The fixed inner face of a dial indicator shows whole millimetres under a short hand. Datum: dial centre, x right, y up; heights from the brass plate on which the part lies.

- Plate: M1.6 threads at (0, ±18.5). The screws have 2.4 mm heads, 0.5 mm high. The plate's own two screws, at (±22.2, 0), have 3.2 mm heads, 1.3 mm high, which this part must clear.
- Outer scale: a ring that turns 1.7 mm above the plate, with an opening of 33.8 mm. The edge and screws of this part should be hidden beneath it.
- Long hand's arbor: 0.8 mm, at the centre.
- Short hand: at (−4.51, −10.63), 4.7 mm long, 36° per millimetre. Its hub ends in a 2.1 mm rivet head about 0.95 mm above the plate, which may sit lower, and must never rub.

No load beyond the screws. It is read at arm's length through a clear cover, indoors, for years. Quantity 20,000 a year.

A flat, white, lasting face comes cheapest from aluminium sheet that is already coated, here 5052 at 0.6 mm. A laser engraves the counter and cuts the rim in one pass, so the marks sit true to the outline.

The disc is 40.6 mm across and runs 3.4 mm under the outer scale all round, which hides its edge and both screws. Its rim clears the heads of the plate's own screws by 0.3 mm, so it can hardly be larger. The heads of the disc's two screws reach 1.1 mm above the plate, 0.6 mm below the turning ring.

The counter is a circle of 5 mm radius with ten ticks, one for each 36°. They are 1.1 mm long and 0.3 mm wide, and the short hand ends just inside the circle. Its outer edge stays 0.2 mm inside the ring's opening.

The hole under the short hand is 2.6 mm, so a hub that sits low drops into it with 0.25 mm to spare. The marks are 0.3 mm deep and unfilled; their contrast needs a look on samples.

CAD program (FreeCAD, mm):

```python
"""Inner dial."""

from math import cos, radians, sin
import FreeCAD as App
import Part
from FreeCAD import Vector

SCREW_HOLE = 1.8
MODULE = 0.3
CENTRE_TEETH = 7
TAKE_UP_TEETH = 70
COUNTER_ANGLE, COUNTER_OUT = 247, MODULE * (TAKE_UP_TEETH + CENTRE_TEETH) / 2
COUNTER_AT = (COUNTER_OUT * cos(radians(COUNTER_ANGLE)), COUNTER_OUT * sin(radians(COUNTER_ANGLE)))
DIAL_T = 0.6
TICK_W = 0.3
TICK_DEPTH = 0.3
INNER_DIAL_D = 40.6
DIAL_HOLE = 2
COUNTER_HOLE = 2.6                                        # clears the counter hub's rivet at any height on its taper
DIAL_SCREWS = [(0, 18.5), (0, -18.5)]
COUNTER_R, COUNTER_TICKS, COUNTER_TICK_L = 5, 10, 1.1

holes = [
    Part.makeCylinder(DIAL_HOLE / 2, DIAL_T),
    Part.makeCylinder(COUNTER_HOLE / 2, DIAL_T, Vector(*COUNTER_AT, 0)),
]
holes += [Part.makeCylinder(SCREW_HOLE / 2, DIAL_T, Vector(x, y, 0)) for x, y in DIAL_SCREWS]
dial = Part.makeCylinder(INNER_DIAL_D / 2, DIAL_T).cut(holes)

counter_floor = Vector(*COUNTER_AT, DIAL_T - TICK_DEPTH)
ring = Part.makeCylinder(COUNTER_R + TICK_W / 2, TICK_DEPTH, counter_floor).cut(
    Part.makeCylinder(COUNTER_R - TICK_W / 2, TICK_DEPTH, counter_floor)
)
tick = Part.makeBox(COUNTER_TICK_L, TICK_W, TICK_DEPTH, Vector(COUNTER_R - COUNTER_TICK_L, -TICK_W / 2, 0))
ticks = [
    tick.rotated(Vector(0, 0, 0), Vector(0, 0, 1), 90 + i * 360 / COUNTER_TICKS).translated(counter_floor)
    for i in range(COUNTER_TICKS)
]

result = dial.cut(ring.multiFuse(ticks).removeSplitter()).removeSplitter()
Part.show(result)
```
